The last link of a yacht's steering drive is a pin on the tiller arm. Dealers fit it in a cramped locker with two spanners.

Datum: the arm's face on the drive's side. The arm is steel or bronze, 12 to 35 mm thick, with a 13 mm hole. The drive ends in a ball joint: bore 12 mm with 1 mm chamfers, ball 16 mm wide, and an eye round it 32 mm across and 12 wide. The eye must tilt 13° every way. A rod 30 mm thick starts 27 mm from the ball's centre and must pass over the arm. The joint is held on by a washer 2.5 mm thick and a 2 mm spring clip, and comes off without tools.

The joint pushes and pulls sideways with 4,700 N at peak and 2,400 N for hours, in salt air. We need 2,000 a year.

Level, the rod needs 15 mm over the arm. A 16 mm collar with a 1 mm raised seat puts the ball's centre at 25 mm, 10 mm more. Tilted 13° toward the arm, the rod clears it up to (25 − 15.4) / 0.231 = 41.6 mm from the pin's axis; an arm that reaches farther under the rod limits the tilt. The seat is 16 mm across, so the eye clears the collar at 13°.

At the journal's foot, bending is 4,700 × 8 / 168 = 224 MPa. With the notch effect of its R1 root I estimate 390 MPa. Cold-drawn 316 yields at 450 MPa.

The M12 shank alone could not bear 4,700 × 25 = 118 N m. Its nut, at 56 N m against 19 mm flats, clamps the 24 mm collar to the arm with about 23 kN. Over the ring between the collar's 23 mm face and the 13 mm hole, that keeps it seated all round up to 23,000 × 0.0038 = 87 N m. The lasting 2,400 N makes 60 N m, so the collar stays seated; at peak one edge of it lifts, and the shank takes some of the bending. Tipping it right over would take 23,000 × 0.0115 = 265 N m. Friction of 0.15 holds 3,450 N, so at peak the pin may shift in its hole.

The shank is 54 mm long, threaded over 42 mm, and suits arms of 12 to 35 mm. A 2.5 mm cross hole, 21 mm above the seat, takes the clip.

The model, in CadQuery:

```python
"""Tiller pin."""

import cadquery as cq

PIN_D, PIN_PLAY = 12, 0.05
CLIP_HOLE_D = 2.5
TILLER_SHANK = 54
TILLER_COLLAR_D = 24
TILLER_COLLAR_L = 16
TILLER_SHANK_R = 0.5
TILLER_AF, TILLER_FLAT_L, TILLER_JOURNAL, TILLER_CLIP = 19, 10, 25, 21
TILLER_SEAT_D, TILLER_SEAT_Z, TILLER_ROOT_R = 16, TILLER_COLLAR_L + 1, 1

TILLER_L = TILLER_SEAT_Z + TILLER_JOURNAL
SHANK_R = 12 / 2
COLLAR_R = TILLER_COLLAR_D / 2
SEAT_R = TILLER_SEAT_D / 2
JOURNAL_R = (PIN_D - PIN_PLAY) / 2

pin = (
    cq.Workplane("XZ")
    .moveTo(0, -TILLER_SHANK)
    .lineTo(SHANK_R - 1.2, -TILLER_SHANK)
    .lineTo(SHANK_R, -TILLER_SHANK + 1.2)
    .lineTo(SHANK_R, -TILLER_SHANK_R)
    .radiusArc((SHANK_R + TILLER_SHANK_R, 0), TILLER_SHANK_R)
    .lineTo(COLLAR_R - 0.5, 0)
    .lineTo(COLLAR_R, 0.5)
    .lineTo(COLLAR_R, TILLER_COLLAR_L - 0.5)
    .lineTo(COLLAR_R - 0.5, TILLER_COLLAR_L)
    .lineTo(SEAT_R + 1, TILLER_COLLAR_L)
    .lineTo(SEAT_R, TILLER_SEAT_Z)
    .lineTo(JOURNAL_R + TILLER_ROOT_R, TILLER_SEAT_Z)
    .radiusArc((JOURNAL_R, TILLER_SEAT_Z + TILLER_ROOT_R), TILLER_ROOT_R)
    .lineTo(JOURNAL_R, TILLER_L - 1)
    .lineTo(JOURNAL_R - 1, TILLER_L)
    .lineTo(0, TILLER_L)
    .close()
    .revolve(360, (0, 0), (0, 1))
)

# spanner flats
flats = (
    cq.Workplane("XY", origin=(0, 0, TILLER_COLLAR_L - TILLER_FLAT_L))
    .pushPoints([(side * (TILLER_AF / 2 + 5), 0) for side in (-1, 1)])
    .rect(10, TILLER_COLLAR_D)
    .extrude(TILLER_FLAT_L)
)
clip_hole = (
    cq.Workplane("YZ", origin=(0, 0, TILLER_SEAT_Z + TILLER_CLIP))
    .circle(CLIP_HOLE_D / 2)
    .extrude(PIN_D, both=True)
)

result = pin.cut(flats).cut(clip_hole)
```
